- Keeps a clutch roller touching its race and ramp, so that the clutch locks at once.
- Roller: 5 mm across, 8 mm long. Datum: its flank on the side away from the narrow end, when locked.
- A fixed back wall stands 5 mm from the datum, square to the push.
- Beside the line of push there is a fixed wall 2.15 mm away on one side. On the other, a turning race comes within 2.18 mm.
- The pocket is 8.5 mm deep along the roller, closed at both ends.
- On release the roller comes 1.5 mm toward the wall.
- Wanted push: at least 0.5 N locked, at most 2 N released.
- Greased, -20 to 100 °C.
- Six per clutch, 120,000 a year.

A coil spring would have to fit a 4.3 mm gap and would press on the middle of the roller only. A folded strip presses along its whole length and helps keep it square.

The spring is 0.05 mm spring steel, 8 mm wide, folded eight times into an accordion 3.8 mm high. That leaves about 0.25 mm to the wall and to the turning race. The pocket's ends keep it in place, so it needs no fastening.

It is 7.2 mm long when free and 5 mm when fitted. At an estimated 0.4 N/mm it pushes with 0.9 N locked and 1.5 N released. The folds have an inside radius of 0.28 mm, over five thicknesses, so the strip doesn't crack. At 120,000 a year it is cut and folded on a multi-slide, then stress relieved. Rate and set are to be measured on samples.

CAD program (FreeCAD, mm):

```python
"""Roller spring. A strip folded to and fro, from the roller along z; its width lies along x."""

import FreeCAD as App
import Part
from FreeCAD import Vector

PUSHER_T, PUSHER_W, PUSHER_H, PUSHER_FOLDS = 0.05, 8, 3.8, 8  # accordion spring; its width leaves 0.5 of the pocket's depth free
PUSHER_L = 5
PUSHER_PITCH = (PUSHER_L - PUSHER_T) / PUSHER_FOLDS

leg = PUSHER_H - PUSHER_PITCH - PUSHER_T
mid = PUSHER_L / 2
x = -PUSHER_W / 2

# The outline runs up one face of the strip and back down the other, which is the first turned half round
edges = []
last = Vector(x, -leg / 2, 0)
for side in (1, -1):
    for k in range(PUSHER_FOLDS + 1):
        way = (-1) ** k
        y = side * way * leg / 2
        z = PUSHER_T / 2 + k * PUSHER_PITCH - way * PUSHER_T / 2 - mid
        point = Vector(x, y, mid + side * z)
        edges.append(Part.LineSegment(last, point).toShape())
        last = point
        if k < PUSHER_FOLDS:
            r = (PUSHER_PITCH + way * PUSHER_T) / 2
            top = Vector(x, y + side * way * r, mid + side * (z + r))
            point = Vector(x, y, mid + side * (z + 2 * r))
            edges.append(Part.Arc(last, top, point).toShape())
            last = point
    point = Vector(x, side * leg / 2, mid + side * mid)
    edges.append(Part.LineSegment(last, point).toShape())
    last = point
pusher = Part.Face(Part.Wire(edges)).extrude(Vector(PUSHER_W, 0, 0))

result = pusher
Part.show(result)
```
